Each steered front wheel of an indoor robot turns about an upright kingpin. The piece wanted joins pin, wheel axle and steering links. Datum: where the pin's axis crosses the wheel's axis.

- Pin: 12 mm, in two bushes of 14 mm outside and 12 mm length.
- The beams above and below leave 66.2 mm between them. A 9 mm thrust bearing goes at each end, with 0.2 mm play in all.
- Stub axle: 20 mm, pressed in across the pin's axis, which passes through it.
- Link bolt: M8, upright, 90 mm from the pin, to the rear and 20.6° inboard. Link eyes sit 12.6 mm above and below the datum; their balls are 12 mm wide, on 1.6 mm washers.
- Wheel load: 450 N up, 58 mm outboard, with 316 N sideways at the floor, 152.5 mm below. Links: up to 435 N, at full lock with the outer wheel blocked.
- An axle post, 20 mm across, stands 49 mm inboard. At full lock the inner wheel's arm has swung 39° toward it.
- 120 a year, left and right.

The height follows from the stack: 66.2 − 2 × 9 − 0.2 = 48 mm. The arm's thickness follows too: 12.6 − 6 − 1.6 = 5 mm each side of the datum, so 10 mm.

Round the 20 mm axle I leave 6 mm of wall, which makes a 32 mm square block. The wheel load rocks the axle with 74 N m, about 22 MPa over the 32 mm bore. C45 holds the press fit in that wall. The two bushes end 2 mm short of the axle, so the three fits do not meet.

The arm is 23 mm wide, and at full lock it clears the axle post by 3 mm. A link force of 435 N bends it to only 37 MPa, and 7 mm fillets blend it into the block.

The arm lies at mid-height and the piece is the same above and below. Turned over, it serves the other side, so one set of milling fixtures makes all 120. Zinc plating protects it.

The part in CadQuery (millimetres):

```python
"""Knuckle."""

import math
import cadquery as cq

WHEELBASE = 510


def polar(r, degrees):
    return r * math.cos(math.radians(degrees)), r * math.sin(math.radians(degrees))


BUSH = (12, 14, 12)                                                                            # bore, outside, length
KINGPIN_Y = 192
KNUCKLE_H = 48
ARM, ARM_T, ARM_HALF, BLOCK, STUB_ROOT = 90, 10, 11.5, 32, 20
ARM_ANGLE = 180 + math.degrees(math.atan2(KINGPIN_Y, WHEELBASE))
ARM_END = polar(ARM, ARM_ANGLE)

# The block round the kingpin, and the block with the arm.
block = cq.Workplane("XY").box(BLOCK, BLOCK, KNUCKLE_H).edges("|Z").fillet(3)
arm = (
    cq.Workplane("XY", origin=(0, 0, -ARM_T / 2))
    .center(*polar(ARM / 2, ARM_ANGLE))
    .slot2D(ARM + 2 * ARM_HALF, 2 * ARM_HALF, ARM_ANGLE)
    .extrude(ARM_T)
)
whole = (
    cq.Workplane("XY")
    .box(BLOCK, BLOCK, ARM_T)
    .edges("|Z")
    .fillet(3)
    .union(arm)
    .edges(
        cq.selectors.NearestToPointSelector((-BLOCK / 2, 6, 0))
        + cq.selectors.NearestToPointSelector((-10, -BLOCK / 2, 0))
    )
    .fillet(7)
)

kingpin_bore = cq.Workplane("XY", origin=(0, 0, -KNUCKLE_H)).circle(BUSH[1] / 2).extrude(2 * KNUCKLE_H)
arm_hole = cq.Workplane("XY", origin=(*ARM_END, -ARM_T)).circle(8.1 / 2).extrude(2 * ARM_T)
stub_bore = cq.Workplane("XZ", origin=(0, BLOCK, 0)).circle(STUB_ROOT / 2).extrude(2 * BLOCK)

result = block.union(whole).cut(kingpin_bore).cut(arm_hole).cut(stub_bore)
```
